A thin mast on a welding gun holds the supply hose clear of the wrist, and this piece joins the mast's top to the hose clamp. The mast is a steel rod of 20 mm diameter that enters from below by 24 mm; a 6 mm spring pin, 30 mm long, crosses it 12 mm above the piece's underside, along the hose. The clamp has a flat foot of 32 × 106 mm, its long side across the hose, with two M6 screws 46 mm either side of the mast's axis, and holds the hose's centre 41 mm above the foot's seat. The hose pulls with up to 475 N in any direction as the wrist turns, amid spatter. One is needed for each of 400 guns a year.

The head is a block of 6061-T6, 36 × 112 mm and 26 mm high, milled from plate in two set-ups. Its plan is a little larger than the clamp's foot, so the foot is supported all over.

The height comes from the mast: 24 mm of rod fits with 2 mm left under the clamp. The bore is reamed to 19.97 mm for a press fit, and the cross pin keeps the head from turning or pulling off. At 36 mm wide, the block hides the 30 mm pin with 3 mm at each end.

A sideways pull of 475 N, 41 mm above the seat, gives 19.5 N m. Over the 92 mm between the screws that is 210 N. A pull along the hose is harder on them: it tips the foot over its 32 mm width, and the screws lie only 16 mm from the edge, so they carry 1,220 N together, or 610 N each. Two M6 threads 12 mm deep are ample for that in aluminium.

The part in CadQuery (millimetres):

```python
"""Mast head."""

import cadquery as cq

SNUG = 0.03
PITCH = {6: 1}
DRESS_D = 66  # protective hose of the tool's supply

MAST_D = 20
MAST_PIN_D = 6
thickness = 26

feet = [(0, side * (DRESS_D / 2 + 13)) for side in (-1, 1)]

result = (
    cq.Workplane("XY")
    .box(36, 112, thickness, centered=(True, True, False))
    .edges("|Z")
    .fillet(8)
    .faces(">Z")
    .workplane(origin=(0, 0, 0))
    .hole(MAST_D - SNUG)
    .faces(">Z")
    .workplane(origin=(0, 0, 0))
    .pushPoints(feet)
    .cboreHole(6 - PITCH[6], 6, 12, 12 + 3 * PITCH[6])
    .faces(">X")
    .workplane(origin=(0, 0, 12))
    .hole(MAST_PIN_D)
)
```
